Design the end support for a cylindrical electronics housing on an underwater vehicle; one stands at each end, and eight are needed a year. All sizes are from the housing's axis. The flat end cap is 250 mm across and has two M10 threads, 100 mm to the left and right. Connectors fill the cap out to a radius of 63 mm, and one more sits 80 mm above the axis; they must stay within reach. Four M6 socket screws hold the cap, 113 mm from the axis and at 45 degrees to the upright; their heads are 10 mm across and stand 6 mm proud of its face. A flat shelf lies 145 mm below, and M10 bolts come up through it at 80 mm to each side, 10 mm beyond the cap's face. The housing weighs about 45 kg and sees 2 g during launch, in salt water.

Each stand carries only 45 × 9.81 × 2 / 2 = 440 N, so access decides the shape. It is a U cut by laser from 20 mm 6061 plate, open at the top. The opening is 174 mm wide and its floor lies 87 mm below the axis, which leaves 24 mm round the connector circle at the sides and below. The heads of the cap's two lower screws lie in the corners of the opening. They reach 113 × cos 45° + 5 = 85 mm to the side and down, 2 mm short of the plate, so these corners have a radius of only 6 mm. The upper connector stands clear above the arms, which end 30 mm over the axis.

The arms are 31 mm wide and take the cap's bolts in 11 mm holes. The base is 58 mm deep. Two M10 threads are tapped 23 mm into its lower edge, so the plate needs no welded foot. That edge thread is what sets the thickness: 20 mm leaves 5 mm of metal on each side of the screw.

The part in CadQuery (millimetres):

```python
"""Pod stand. X is up and Y across, both from the housing's axis; z = 0 is the middle of the plate."""

import cadquery as cq

PITCH = {3: 0.5, 6: 1, 8: 1.25, 10: 1.5, 12: 1.75, 16: 2, 20: 2.5}
CLEAR = {3: 3.4, 6: 6.6, 8: 9, 10: 11, 12: 13.5, 16: 17.5, 20: 22}
PLATE = 20
SHELF_Z = 760
POD_FEET = [(x, y) for x in (-280, 280) for y in (-80, 80)]
POD_Z = SHELF_Z + 145
POD_MOUNTS = [(0, 100), (0, -100)]


def tapped(d, depth):
    """Blind threads, drilled two pitches deeper."""
    pitch = PITCH[d]
    drill = round(d - pitch + 0.01, 1)
    end = depth + 2 * pitch
    return (
        cq.Workplane("XY")
        .polyline([(0, 0), (0, d / 2), (depth, d / 2), (depth, drill / 2), (end, drill / 2), (end + 0.3 * drill, 0)])
        .close()
        .revolve(360, (0, 0, 0), (1, 0, 0))
    )


low = SHELF_Z - POD_Z

window = (
    cq.Workplane("XY")
    .box(30 + 87, 2 * 87, 2 * PLATE, centered=(False, True, True))
    .translate((-87, 0, 0))
    .edges("|Z and <X")
    .fillet(6)
)

stand = (
    cq.Workplane("XY")
    .box(30 - low, 2 * 118, PLATE, centered=(False, True, True))
    .translate((low, 0, 0))
    .edges("|Z and >X")
    .fillet(15)
    .cut(window)
)

mounts = (
    cq.Workplane("XY")
    .pushPoints(POD_MOUNTS)
    .circle(CLEAR[10] / 2)
    .extrude(PLATE, both=True)
)
stand = stand.cut(mounts)

for y in sorted({y for _, y in POD_FEET}):
    stand = stand.cut(tapped(10, 23).translate((low, y, 0)))

result = stand
```
